The lower half of a motor controller's housing holds the power board and gets rid of its heat. Dimensions start at the nose end, on the centre line, at the underside.

- Hood: meets the base at height 20 on an outline 180 × 72 mm, corners R24 at the nose and R12 at the tail. M3 screws come from above at (8, 0) and (169, ±29).
- Board: 126 × 64 mm, centred at x 81, with M3 screws on a 76 × 57 pattern. About 12 W arises under its middle; a soft pad, 1.5 mm thick and 3 W/mK, is available.
- Stand: a flat sheet below, with M4 screws from underneath, 26 × 30 pattern about x 81. It slopes 23°, with the nose lowest, and runs on past the nose.
- Leads pass in round sleeves centred in the joint: 8 mm at the nose, y 14; 10, 12 and 10 mm at the tail, y -17, 0 and 17.
- Outdoors, damp.
- One a year.

Heat decides the material. The base is milled from a block of 6061 and anodised, so that housing and heat sink are one piece.

Walls are 3 mm and the floor 2 mm. Under the board's middle stands a solid block, 38 × 48 mm, up to 8.8 mm. The board rests on four posts at 10 mm, so the 1.5 mm pad is squeezed to 1.2. Through it, 12 W costs 12 × 0.0012 / (3 × 0.00182) = 2.6 K.

The same block takes the stand's M4 threads, for which the floor would be too thin. Three bosses reach the rim for the hood's screws, with blind M3 threads.

Half-round notches in the rim hold the lead sleeves. The leads are laid in from above and closed in by the hood, so their plugs needn't pass a hole. Inside corners have at least 3.2 mm radius, which suits a 6 mm cutter.

Two 4 mm holes through the nose wall, at y ±12 and height 3.8, drain the base. Its joint with the hood has no gasket and screws fill the holes in its floor, so rain and condensation run to the low nose. In a closed tub they would reach the board before the rim: on the 23° slope the board's low edge lies 10 × cos 23° - 15 × sin 23° = 3.3 mm below it. The holes cut 0.2 mm into the floor, so that no sill holds water back, and open above the stand's sheet.

CAD program (FreeCAD, mm):

```python
"""Controller base. Also the driver's heat sink."""

import math
import FreeCAD as App
import Part
from FreeCAD import Vector

SIGNAL_HOLE = 8
CONTROL_L, CONTROL_W, BASE_H, BASE_WALL, BASE_FLOOR, NOSE_R, TAIL_R = 180, 72, 20, 3, 2, 24, 12
HOOD_SCREWS = [(8, 0), (169, 29), (169, -29)]
HOOD_BOSS_R = 6
HOOD_TAP = 8.5
DRIVER_X = 81
DRIVER_HOLES = (76, 57)
DRIVER_Z = 10
SINK = (38, 48)
STAND_SCREWS = (26, 30)
THERMAL_GAP = 1.2
TAIL_NOTCHES = {"left motor": (-17, 10), "right motor": (17, 10), "supply": (0, 12)}
NOSE_NOTCH = (14, SIGNAL_HOLE)
GROMMET_L = 6
DRAIN_D, DRAIN_Y, DRAIN_Z = 4, 12, 3.8  # they start 0.2 under the floor's face, so that no sill holds water back
THREAD_PITCH = {2.5: 0.45, 3: 0.5, 4: 0.7, 5: 0.8, 6: 1, 8: 1.25, 10: 1.5, 12: 1.75}
UP = Vector(0, 0, 1)
ALONG = Vector(1, 0, 0)


def grid(x, y, size):
    return [(x + a * size[0] / 2, y + b * size[1] / 2) for a in (-1, 1) for b in (-1, 1)]


def tapped(d, depth):
    """The room of a blind tapped hole under z = 0."""
    thread = Part.makeCylinder(d / 2, depth, Vector(0, 0, -depth))
    core_depth = depth + 2 * THREAD_PITCH[d]
    core = Part.makeCylinder((d - THREAD_PITCH[d]) / 2, core_depth, Vector(0, 0, -core_depth))
    return thread.fuse(core).removeSplitter()


def rounded_rectangle(length, width, low_r, high_r):
    """A centred face, with one corner radius at its low x and one at its high x."""
    x, y = length / 2, width / 2
    k = 1 - math.sqrt(0.5)
    a, b = low_r, high_r
    curves = [
        Part.LineSegment(Vector(-x + a, -y, 0), Vector(x - b, -y, 0)),
        Part.Arc(Vector(x - b, -y, 0), Vector(x - k * b, -y + k * b, 0), Vector(x, -y + b, 0)),
        Part.LineSegment(Vector(x, -y + b, 0), Vector(x, y - b, 0)),
        Part.Arc(Vector(x, y - b, 0), Vector(x - k * b, y - k * b, 0), Vector(x - b, y, 0)),
        Part.LineSegment(Vector(x - b, y, 0), Vector(-x + a, y, 0)),
        Part.Arc(Vector(-x + a, y, 0), Vector(-x + k * a, y - k * a, 0), Vector(-x, y - a, 0)),
        Part.LineSegment(Vector(-x, y - a, 0), Vector(-x, -y + a, 0)),
        Part.Arc(Vector(-x, -y + a, 0), Vector(-x + k * a, -y + k * a, 0), Vector(-x + a, -y, 0)),
    ]
    return Part.Face(Part.Wire([c.toShape() for c in curves]))


def slot(length, width):
    """A centred face along x with round ends."""
    r = width / 2
    x = length / 2 - r
    curves = [
        Part.LineSegment(Vector(-x, -r, 0), Vector(x, -r, 0)),
        Part.Arc(Vector(x, -r, 0), Vector(x + r, 0, 0), Vector(x, r, 0)),
        Part.LineSegment(Vector(x, r, 0), Vector(-x, r, 0)),
        Part.Arc(Vector(-x, r, 0), Vector(-x - r, 0, 0), Vector(-x, -r, 0)),
    ]
    return Part.Face(Part.Wire([c.toShape() for c in curves]))


def base_sketch(inset=0):
    face = rounded_rectangle(CONTROL_L - 2 * inset, CONTROL_W - 2 * inset, NOSE_R - inset, TAIL_R - inset)
    return face.translated(Vector(CONTROL_L / 2, 0, 0))


def base_room(level, height):
    """What is hollow in the controller's base just under that level."""
    wall_y = CONTROL_W / 2 - BASE_WALL
    posts = [slot(4 * HOOD_BOSS_R, 2 * HOOD_BOSS_R).translated(Vector(HOOD_SCREWS[0][0] - HOOD_BOSS_R, 0, 0))]
    for x, y in HOOD_SCREWS[1:]:
        post = rounded_rectangle(4 * HOOD_BOSS_R, 4 * HOOD_BOSS_R, HOOD_BOSS_R, HOOD_BOSS_R)
        posts.append(post.translated(Vector(x + HOOD_BOSS_R, y + math.copysign(HOOD_BOSS_R, y), 0)))
    # where the posts meet the wall, on the side of positive y
    tail_x, tail_y = HOOD_SCREWS[1]
    corners = [
        (BASE_WALL, HOOD_BOSS_R),
        (tail_x - HOOD_BOSS_R, wall_y),
        (CONTROL_L - BASE_WALL, tail_y - HOOD_BOSS_R),
    ]
    if level <= DRIVER_Z:
        for x, y in grid(DRIVER_X, 0, DRIVER_HOLES):
            post = slot(16, 8).rotated(Vector(0, 0, 0), UP, 90)
            posts.append(post.translated(Vector(x, y + math.copysign(4, y), 0)))
            if y > 0:
                corners += [(x - 4, wall_y), (x + 4, wall_y)]

    room = base_sketch(BASE_WALL).extrude(UP * height)
    room = room.cut([post.extrude(UP * height) for post in posts])
    edges = []
    for e in room.Edges:
        c = e.CenterOfMass
        if any((Vector(c.x, abs(c.y), c.z) - Vector(x, y, height / 2)).Length < 1e-3 for x, y in corners):
            edges.append(e)
    room = room.makeFillet(3.2, edges)
    if level < DRIVER_Z:
        sink = rounded_rectangle(*SINK, 4, 4).translated(Vector(DRIVER_X, 0, 0))
        room = room.cut(sink.extrude(UP * height))
    return room


BASE_LEVELS = [(BASE_H, DRIVER_Z), (DRIVER_Z, DRIVER_Z - THERMAL_GAP), (DRIVER_Z - THERMAL_GAP, BASE_FLOOR)]


def notches():
    """The rooms of the leads' sleeves, about the joint of base and hood."""
    length = 3 * GROMMET_L
    return [
        Part.makeCylinder(d / 2, length, Vector(x - length / 2, y, 0), ALONG)
        for x, (y, d) in [(0, NOSE_NOTCH), *((CONTROL_L, notch) for notch in TAIL_NOTCHES.values())]
    ]


base = base_sketch().extrude(UP * BASE_H)
for top, bottom in BASE_LEVELS:
    base = base.cut(base_room(top, top - bottom).translated(UP * bottom))
base = base.removeSplitter()

for d, holes in ((3, DRIVER_HOLES), (4, STAND_SCREWS)):
    for x, y in grid(DRIVER_X, 0, holes):
        base = base.cut(Part.makeCylinder(d / 2, DRIVER_Z, Vector(x, y, 0)))
for x, y in HOOD_SCREWS:
    base = base.cut(tapped(3, HOOD_TAP).translated(Vector(x, y, BASE_H)))
for notch in notches():
    base = base.cut(notch.translated(UP * BASE_H))
for y in (-DRAIN_Y, DRAIN_Y):
    # drains the low nose
    base = base.cut(Part.makeCylinder(DRAIN_D / 2, 3 * BASE_WALL, Vector(-1.5 * BASE_WALL, y, DRAIN_Z), ALONG))

result = base
Part.show(result)
```
